This lid closes the tip-ejecting housing of an eight-channel pipetting tool and passes the ejector's push into it: a 4 mm rod presses with up to 100 N, 26 mm from the middle along the row. Depths are from the underside of the tool's flange, where two springs (7.4 mm outside, 6.4 inside) hold the lid up. The housing's rim lies at 2 mm, is 26 x 81 mm outside and 22.8 x 77.8 inside, and has a recess 16.8 mm long and 0.6 deep in each long wall from 1.3 mm below the rim. The springs stand round two hexagon spacers, 5 mm across flats, at 7.2/20 and -7.2/-20 mm from the middle (across/along), and should bear at 5 mm. A piston bar's boss, 9 x 6.6 mm, rises to 9 mm in the middle, its shoulders to 12. The lid must stop after 6 mm of travel, above a block whose top is at 40. Quantity: 300 a year.

Plate, plug, catches and stops are wanted in one piece, and printing PA12 gives all of them without a mould.

The plate is 2 mm thick and covers the rim. A plug 3 mm deep fits into the housing with 0.2 mm of play all round. Together they make 5 mm under the rod, and the plug's underside is the springs' seat. Barbs 0.7 mm proud, with sloping undersides, snap into the housing's recesses.

Two posts, 5 mm in diameter and 32 mm long below the plate, end at a depth of 2 + 32 = 34 mm. The block's top at 40 therefore stops them after exactly 6 mm. If one post takes the whole push, it sees 100 / 19.6 = 5 MPa.

The spacers pass through 6.2 mm holes, smaller than the springs' 6.4 mm inside. A 12 mm hole in the middle lets the bar's boss, 11.2 mm over its corners, enter as the lid comes down.

The model, in build123d:

```python
"""Row lid. x is across the row, y along it; z = 0 is the top of the tool's flange, so the brief's depths start at z = -5 and run down."""

from build123d import *

RIGHT = (1, 0, 0)
BACK = (0, 1, 0)
DOWN = (0, 0, -1)
UP = (0, 0, 1)
SIDES = (1, -1)
HANGING = (Align.CENTER, Align.CENTER, Align.MAX)
CUT = Mode.SUBTRACT


def facing(way, *points):
    """Places at the points, with their z axis along way."""
    return [Plane(origin=p, z_dir=way).location for p in points]


def boss(seats, d, depth, start=0, mode=Mode.ADD):
    with Locations(*[seat * Pos(0, 0, -start) for seat in seats]):
        Cylinder(d / 2, depth - start, align=HANGING, mode=mode)


def bore(seats, d, depth, start=0):
    boss(seats, d, depth, start, CUT)


def outline(points, plane=Plane.XY):
    """A polygon; a third number at a corner rounds it."""
    with BuildSketch(plane) as sketch:
        Polygon(*[p[:2] for p in points], align=None)
        for p in points:
            if len(p) > 2:
                fillet(sketch.vertices().sort_by_distance((*p[:2], 0))[0], p[2])
    return sketch.sketch


def oblong(u, v, r):
    return [(u[0], v[0], r), (u[1], v[0], r), (u[1], v[1], r), (u[0], v[1], r)]


def prism(points, axis, span, mode=Mode.ADD):
    """The outline drawn out along X (points are y, z), Y (x, z) or Z (x, y)."""
    plane, way = {"X": (Plane.YZ.offset(span[0]), RIGHT), "Y": (Plane.XZ.offset(-span[0]), BACK), "Z": (Plane.XY.offset(span[0]), UP)}[axis]
    extrude(outline(points, plane), amount=span[1] - span[0], dir=way, mode=mode)


EJECT_STROKE = 6
FLANGE_T = 5
SPACER_AT = [(7.2, 20), (-7.2, -20)]
ROW_BLOCK_Z = (-83, -45)
LID_Z = (-7, -FLANGE_T)
SHELL_HALF = (13, 43)
SHELL_WALL = 1.6
LID_PLUG, LID_PLAY, BARB, BARB_HALF = 3, 0.2, 0.7, 8  # the housing (shell) snaps on the lid's plug, and its long walls are prised off the barbs to open it


def shell_ring(z, inset, narrow=0):
    x, y = SHELL_HALF[0] - inset, SHELL_HALF[1] - inset - narrow
    return outline(oblong((-x, x), (-y, y), 4 - min(inset, 2)), Plane.XY.offset(z))


def barbs(play=0, mode=Mode.ADD):
    x, z = SHELL_HALF[0] - SHELL_WALL - LID_PLAY + play, LID_Z[0] - LID_PLUG
    for s in SIDES:
        prism([(s * x, z), (s * (x + BARB), z + 1.3), (s * (x + BARB), z + 1.6 + play), (s * x, z + 1.6 + play)], "Y", (-BARB_HALF - 4 * play, BARB_HALF + 4 * play), mode)


with BuildPart() as lid:
    extrude(shell_ring(LID_Z[0], 0, 2.5), amount=LID_Z[1] - LID_Z[0], dir=UP)
    boss(facing(UP, *[(-x, y, LID_Z[0]) for x, y in SPACER_AT]), 5, LID_Z[0] - ROW_BLOCK_Z[1] - EJECT_STROKE)
    extrude(shell_ring(LID_Z[0], SHELL_WALL + LID_PLAY, 2.5), amount=LID_PLUG, dir=DOWN)
    barbs()
    bore(facing(UP, (0, 0, LID_Z[1])), 12, 2 + LID_PLUG)
    bore(facing(UP, *[(x, y, LID_Z[1]) for x, y in SPACER_AT]), 6.2, 2 + LID_PLUG)

result = lid.part
```
